A long shaft must carry the tool axis's drive through a robot's forearm, inside another rotating shaft whose bore is 23 mm.

Positions are from the apex of the mitre gear at the front. The mitre gear, bore 19.97 mm for a press fit, sits from 22 to 40 mm. Two needle bearings for a 20 mm shaft, without inner rings, lie at 42 to 54 and 90 to 102 mm. The surrounding shaft ends at 1,014 mm. A driving wheel, bore 20 mm, occupies 1,020 to 1,048 mm, and a 6004 ball bearing 1,048 to 1,060 mm.

Peak torque is 80 N m, reversing, at up to 1,340 rpm. The mitre pushes the shaft rearward with 900 N, which must reach the ball bearing. The wheel has to come off in service. Grease at both ends. One per robot, 150 a year.

Every piece that sits on this shaft has a bore of nominally 20 mm, so this can be one straight bar, 1,038 mm long, with no shoulders to turn. It is sawn from 42CrMo4 and ground to slightly different sizes: 20.014 mm under the mitre gear, the wheel and the ball bearing, 19.99 where the needles run, and 19.96 between. The needle track is hardened, since the rollers run directly on it.

At 80 N m the shear stress is 51 MPa, or 59 at the circlip groove. Bending adds more: the mitre's teeth press sideways with 3,400 N, 24 mm in front of the middle of the first needle bearing. That makes 105 MPa there, or 137 together with the shear. Quenched and tempered 42CrMo4 yields at 650 MPa or more. Between the rear needle bearing and the ball bearing the span is about 960 mm, which puts the critical speed near 2,650 rpm, twice the working speed. The bar has 1.5 mm of room inside the other shaft and sags 0.16 mm under its own weight. At peak torque the tooth force on the wheel, 1,030 N at 24 mm from the middle of the ball bearing, bends it by up to 0.9 mm more, which still clears.

Without a shoulder, thrust needs another path. A circlip groove, 19 mm across, lies just in front of the wheel, so the push goes through the wheel to the bearing. The mitre gear has a 14 mm key, which is enough because its press fit, 0.044 mm tight, carries torque too; the removable wheel has a 20 mm one.

Each end has a 0.5 mm chamfer. The rear end must pass through both needle bearings, and a square one would nick the needles. At either end it would also scrape the pressed bores, which are up to 0.044 mm smaller than the shaft.

The model, in FreeCAD:

```python
"""Twist shaft. It lies along z, from front to rear; the mitre gear's apex is at z = -910."""

import FreeCAD as App
import Part
from FreeCAD import Vector

FOREARM_LENGTH = 1080
LEAD_IN = 0.5  # chamfer on turned edges
SLIP = 0.04  # a shaft that slides in is this much under its bore
RACE_PLAY = 0.01  # and so much where needles run on it
X = Vector(1, 0, 0)
Z = Vector(0, 0, 1)


def interference(d):
    """Of a bearing's ring. It grows with the size, as in the fits m5 and N7."""
    return 0.014 if d < 30 else 0.02 if d < 50 else 0.022


def press_shaft(bore):
    return bore + interference(bore)


def rod(d, start, end):
    return Part.makeCylinder(d / 2, end - start, Vector(0, 0, start))


def ring(d, bore, start, end):
    return rod(d, start, end).cut(rod(bore, start, end))


def revolved(profile):
    """A round body about z from its half section: (radius, z)."""
    points = [Vector(r, 0, z) for r, z in profile]
    return Part.Face(Part.makePolygon(points + points[:1])).revolve(Vector(0, 0, 0), Z, 360)


def section(start, outside):
    """The half section of a solid shaft, with its ends chamfered. outside: steps (diameter, the z at which the step ends)."""
    first, last, end = outside[0][0] / 2, outside[-1][0] / 2, outside[-1][1]
    points = [(0, start), (first - LEAD_IN, start), (first, start + LEAD_IN)]
    for (d, z), (next_d, _) in zip(outside, outside[1:]):
        points += [(d / 2, z), (next_d / 2, z)]
    return points + [(last, end - LEAD_IN), (last - LEAD_IN, end), (0, end)]


KEY_WIDTH, KEY_SUNK = 6, 3.5  # DIN 6885 A 6 x 6
SHORT_KEY, LONG_KEY = 14, 20  # a long one where no tight fit helps it
CIRCLIPS = {20: (19, 1.2, 1.3)}  # DIN 471: groove, ring thickness, groove width
CLIP_PLAY = 0.05


def circlip_groove(d, z):
    groove, thickness, width = CIRCLIPS[d]
    return ring(d + 2, groove, z - (width - thickness) / 2, z + (width + thickness) / 2)


def key_shape(d, z, length):
    """A round-ended key along z, on the shaft's +x side."""
    x, r, reach = d / 2 - KEY_SUNK, KEY_WIDTH / 2, (length - KEY_WIDTH) / 2
    a, b = Vector(x, -r, z - reach), Vector(x, -r, z + reach)
    c, e = Vector(x, r, z + reach), Vector(x, r, z - reach)
    wire = Part.Wire([
        Part.LineSegment(a, b).toShape(),
        Part.Arc(b, Vector(x, 0, z + length / 2), c).toShape(),
        Part.LineSegment(c, e).toShape(),
        Part.Arc(e, Vector(x, 0, z - length / 2), a).toShape(),
    ])
    return Part.Face(wire).extrude(X * KEY_WIDTH)


B6004_WIDTH = 12
NEEDLE_BORE = 20  # HK2012
TWIST_WHEEL_LENGTH = 28
CROSS_X = 2.5 * (55 + 81) / 2
SMALL_MITRE_FRONT, SMALL_MITRE_BACK = 22, 40
MOTOR_PLATE_X = 134
PLATE_SHOULDER = 4
TWIST_BEARING_X = MOTOR_PLATE_X + PLATE_SHOULDER
TWIST_WHEEL_X = TWIST_BEARING_X - TWIST_WHEEL_LENGTH
SMALL_KEY_Z = SMALL_MITRE_BACK - 9
APEX_X = CROSS_X - FOREARM_LENGTH
LARGE_SHAFT_START = 54
NEEDLE_SPAN = 48  # the twist shaft's mitre overhangs two needle bearings, one in the large mitre gear and one in the bend shaft
NEEDLE_FLOOR = APEX_X + LARGE_SHAFT_START + NEEDLE_SPAN
TWIST_CLIP_X = TWIST_WHEEL_X - CLIP_PLAY - CIRCLIPS[20][1]  # this circlip passes the mitre's thrust through the wheel to the rear bearing
RACE = NEEDLE_BORE - RACE_PLAY

start = APEX_X + SMALL_MITRE_FRONT
outside = [
    (press_shaft(20), APEX_X + SMALL_MITRE_BACK + 1),
    (RACE, NEEDLE_FLOOR + 2),
    (20 - SLIP, TWIST_WHEEL_X - 3),
    (press_shaft(20), TWIST_BEARING_X + B6004_WIDTH),
]

shaft = revolved(section(start, outside))  # chamfered at both ends, to enter the needles and the pressed bores
shaft = shaft.cut(circlip_groove(20, TWIST_CLIP_X))
shaft = shaft.cut(key_shape(20, APEX_X + SMALL_KEY_Z, SHORT_KEY))
shaft = shaft.cut(key_shape(20, TWIST_WHEEL_X + 12, LONG_KEY))

result = shaft
Part.show(result)
```
